We need the shaft that takes drive from a wheel's gearbox to its hub, and carries the wheel. Positions are along the axle, outward from the leg's centre line.

- Gearbox: hollow shaft, 18 mm bore, 6 mm key, from -95.5 to -17.5.
- Two 25 x 52 x 15 ball bearings, at 18 to 33 and 66 to 81. Their inner rings are 33.6 mm outside, and the shaft must locate them.
- Lip seal for a 35 mm shaft, at 85 to 92.
- Hub: turns on a 25 mm plain bush at 96 to 121 when undriven. Its outer face is at 122.
- A cap on that face turns the hub. It has a slot 16 mm wide and 6 mm deep, and an M10 screw on the axis.

Torque is 23 N m, 48 at peak. A bump puts 850 N on the wheel at 122. Mud and water outside the seal. Twelve a year.

C45 suits a keyed, turned shaft. The gearbox, bearing and seal seats are cut in one chucking, so they run true to each other; keyway and tongue are milled afterwards, and the shaft is zinc plated at both ends, but masked from 0 to 93. There, 8 µm of zinc would take the bearing seats from 25.01 to about 25.03 mm and use up the bearings' clearance, and the seal's lip would wear it off. Grease keeps rust from the bare steel.

The thin end sets the strength. At 18 mm, less a 3.5 mm keyway, 48 N m gives about 80 MPa in shear. At the outer bearing the wheel bends the 25 mm section with 850 x 0.0485 = 41 N m, only 27 MPa.

The outer bearing stops against a 31 mm collar. The 35 mm seal seat would overhang the 33.6 mm inner ring and rub the bearing's seal, so it begins 2 mm further out. A circlip groove at 18 holds the inner bearing.

Beyond the seal the shaft drops to 25 mm for the bush. It ends in a tongue 15.9 mm wide and 5.5 high, which leaves 0.1 mm of play in the slot and 0.5 mm above it. An M10 thread, 20 mm deep, holds the cap.

The part in build123d (millimetres):

```python
"""Hub shaft."""

from functools import cache
from math import radians, tan
from build123d import *

DOWN = (Align.CENTER, Align.CENTER, Align.MAX)
PITCH = {3: 0.5, 4: 0.7, 5: 0.8, 6: 1, 8: 1.25, 10: 1.5, 12: 1.75}
LEAD_IN = 0.5


def half_section(points):
    """The sketch of a round piece: its (radius, z) corners, to be revolved about z."""
    with BuildSketch(Plane.XZ) as section:
        Polygon(*points, align=None)
    return section.sketch


def ring(bore, outside, z0, z1):
    with BuildPart() as part:
        revolve(half_section([(bore / 2, z0), (outside / 2, z0), (outside / 2, z1), (bore / 2, z1)]), Axis.Z)
    return part.part


def drilled(d, depth, point=118):
    """A blind hole that goes down from z = 0 and ends in the drill's point."""
    with BuildPart() as hole:
        revolve(half_section([(0, 0), (0, -depth - d / 2 / tan(radians(point / 2))), (d / 2, -depth), (d / 2, 0)]), Axis.Z)
    return hole.part


def tapped(d, depth):
    """A blind thread that goes down from z = 0, with its core hole three pitches deeper."""
    with BuildPart() as hole:
        Cylinder(d / 2, depth, align=DOWN)
        add(drilled(core(d), depth + 3 * PITCH[d]))
    return hole.part


def core(d):
    return round(d - PITCH[d] + 0.01, 1)


CIRCLIPS = {18: (17, 2.4), 25: (23.9, 3)}  # DIN 471: groove, width of the ring
GROOVE_W = 1.3
KEYS = {4: (4, 2.5, 1.8), 6: (6, 3.5, 2.8)}  # DIN 6885 by width: height, depth in the shaft, depth in the hub


@cache
def key(width, length, height=None):
    with BuildPart() as part:
        with BuildSketch():
            SlotOverall(length, width)
        extrude(amount=height or KEYS[width][0])
    return part.part


def keyway(shaft_d, width, middle):
    """The floor of a keyway on the +x side of a shaft along z."""
    return Location((shaft_d / 2 - KEYS[width][1], 0, middle), (0, 90, 0))


CARRIER_T = 40
GEARBOX_FACE = 36.5
GEARBOX_BORE = 18
GEARBOX_AT = -CARRIER_T / 2 - GEARBOX_FACE
HUB_BEARING = (25, 52, 15)  # 6205
SEAL_BORE = 35
INNER_BEARING_AT = 18
OUTER_BEARING_AT = 66
HUB_FROM = 95
HUB_TO = 122
SHAFT_FROM, SHAFT_STEP, SHAFT_COLLAR = -77, 0, 31
DRIVE_KEY = (6, 32, GEARBOX_AT)  # width, length, middle
DOG_W = 16
DOG_H = 5.5
DOG_PLAY = 0.1
SHAFT_TO = HUB_TO + DOG_H
CAP_THREAD = 20


def led_in(radius, z, way, inside=False):
    """The two corners of a lead-in chamfer at the end z of a round face; way is 1 at the upper end, -1 at the lower."""
    corner = [(radius, z - way * LEAD_IN), (radius + (LEAD_IN if inside else -LEAD_IN), z)]
    return corner[::way]


SHAFT_FIT = 0.005
SHAFT_SEAT = HUB_BEARING[0] / 2 + SHAFT_FIT
SHAFT_SHOULDER = OUTER_BEARING_AT + HUB_BEARING[2]
SHAFT_OUTSIDE = [
    *led_in(GEARBOX_BORE / 2 - 0.01, SHAFT_FROM, -1), (GEARBOX_BORE / 2 - 0.01, SHAFT_STEP), *led_in(SHAFT_SEAT, SHAFT_STEP, -1),
    (SHAFT_SEAT, SHAFT_SHOULDER), (SHAFT_COLLAR / 2, SHAFT_SHOULDER), (SHAFT_COLLAR / 2, SHAFT_SHOULDER + 2), (SEAL_BORE / 2, SHAFT_SHOULDER + 2),
    (SEAL_BORE / 2, HUB_FROM - 2), (SEAL_BORE / 2 - 1, HUB_FROM), (HUB_BEARING[0] / 2 - 0.01, HUB_FROM), *led_in(HUB_BEARING[0] / 2 - 0.01, SHAFT_TO, 1),
]


def shaft_tongue():
    with BuildSketch() as tongue:
        RectangleRounded(HUB_BEARING[0] + 5, DOG_W - DOG_PLAY, 1)
    return tongue.sketch


with BuildPart() as shaft:
    revolve(half_section([(0, SHAFT_FROM), *SHAFT_OUTSIDE, (0, SHAFT_TO)]), Axis.Z)
    add(ring(CIRCLIPS[25][0], 30, INNER_BEARING_AT - GROOVE_W, INNER_BEARING_AT), mode=Mode.SUBTRACT)
    with Locations(keyway(GEARBOX_BORE, DRIVE_KEY[0], DRIVE_KEY[2])):
        add(key(*DRIVE_KEY[:2]), mode=Mode.SUBTRACT)
    with BuildSketch(Plane.XY.offset(HUB_TO)):
        Circle(SEAL_BORE / 2)
        add(shaft_tongue(), mode=Mode.SUBTRACT)
    extrude(amount=DOG_H, mode=Mode.SUBTRACT)
    with Locations((0, 0, SHAFT_TO)):
        add(tapped(10, CAP_THREAD), mode=Mode.SUBTRACT)

result = shaft.part
```
